- Hinge pin in a jack's hand pump. One joins a pair of links to the pump lever, another joins them to the plunger.
- Two per jack: 3,000 a year.
- Datum: the middle of the joint; both sides alike.
- Centre piece (lever or plunger): 14 mm wide, bored 10 mm.
- Links: 5 mm thick, bored 10 mm, inner faces at 7.2 mm.
- Room: the lever's legs stand 24 mm from the middle on each side. Each has a 10 mm hole in line with the lever's joint, through which that pin goes in and out.
- Load: 12.5 kN across the pin on every stroke at the overload setting, with the links swinging up to about 62°.
- The pin must stay in by itself and come out with simple tools.
- Outdoors, wet, greased.

The force bends the pin between the centre piece and the links. Each side takes 6.2 kN at a lever of 6.2 mm, which makes about 400 MPa in a 9.94 mm pin. The stress returns with each stroke, so I use 42CrMo4, quenched and tempered, with about twice that yield. It is turned, ground for the moving fit and zinc plated. The fit leaves 0.06 mm in the 10 mm holes.

A plain pin with a groove near each end needs no head and can go in from either side. The grooves are 8 mm across and 1.05 mm wide, for standard E-clips, which a screwdriver removes. They begin 12.5 mm from the middle, 0.3 mm outside the links, so the clips hold the links without pinching them.

Beyond each groove 2.5 mm of pin remains to back the clip, with a chamfer for entry. The pin is 32 mm long and clears the lever's legs by 8 mm at each end.

CAD program (FreeCAD, mm):

```python
"""Link pin."""

import FreeCAD as App
import Part
from FreeCAD import Vector

PIN_D = 10
LINK_T = 5
LINK_Y = 7.2
LINK_PIN = (PIN_D - 0.06, LINK_Y + LINK_T + 0.3, 8, 1.05)


def spun(*steps):
    """Solid of revolution about z from (diameter, z) points."""
    points = [Vector(d / 2, 0, z) for d, z in steps]
    profile = Part.Face(Part.makePolygon(points + points[:1]))
    return profile.revolve(Vector(0, 0, 0), Vector(0, 0, 1), 360)


def groove(d, root, z, width):
    return [(d, z), (root, z), (root, z + width), (d, z + width)]


def make_pin(d, grip, root, width):
    half = [*groove(d, root, grip, width), (d, grip + 3), (d - 1, grip + 3.5), (0, grip + 3.5)]
    return spun(*[(d, -z) for d, z in half[::-1]], *half)


result = make_pin(*LINK_PIN)
Part.show(result)
```
